Inside a pallet fork, a push rod of adjustable length swings the roller arm down. Your piece joins the rod's threaded end to the eye on the arm.

All distances run back from the eye's pin axis. The eye's flat neck, 20 thick and 24 wide, ends at 62 mm and will be welded to your piece. The rod has an M20 thread whose tip stands at 234 mm, and levelling the fork moves it 10 mm either way. A 10 mm thick lock nut tightens against your piece. The fitter reaches that nut through a window in the deck, from 245 to 313 mm.

The rod pushes with 17 kN. The deck's underside is 17 mm above the rod's axis. Allow for 80 pieces a year.

The lock nut's place sets the length. I make the sleeve 204 mm long, from the neck at 62 mm to 266 mm, so the nut lies at 266 to 276 mm, well inside the window.

It is 28 mm bright bar in S355, which welds well and needs no turning on the outside. That diameter leaves 3 mm under the deck. Both ends are faced and one is tapped M20, 45 mm deep. In the middle position 32 mm of thread is engaged. Screwed in by 10 mm the rod still has 3 mm to spare, and screwed out by 10 mm it keeps 22 mm.

Round the thread there are 302 mm² of steel, so 17 kN gives 56 MPa. The rest of the bar stays solid.

CAD program (CadQuery, mm):

```python
"""Rod sleeve. z = 0 is its tapped end, 266 mm from the eye's pin axis, and z runs toward the eye."""

import cadquery as cq

PITCH = {3: 0.5, 4: 0.7, 5: 0.8, 6: 1, 8: 1.25, 10: 1.5, 12: 1.75, 20: 2.5}
LEAD_IN = 0.5
ROD_D = 28
ROD_THREAD = 20
ROD_SLEEVE_L = 204
SLEEVE_THREAD_L = 45


def tapped(d, depth):
    """Blind threads, drilled three pitches deeper."""
    thread = cq.Workplane("XY").circle(d / 2).extrude(depth)
    drill = cq.Workplane("XY").circle((d - PITCH[d]) / 2).extrude(depth + 3 * PITCH[d])
    return thread.union(drill)


sleeve = (
    cq.Workplane("XY")
    .circle(ROD_D / 2)
    .extrude(ROD_SLEEVE_L)
    .edges("%CIRCLE")
    .chamfer(LEAD_IN)
    .cut(tapped(ROD_THREAD, SLEEVE_THREAD_L))
)

result = sleeve
```
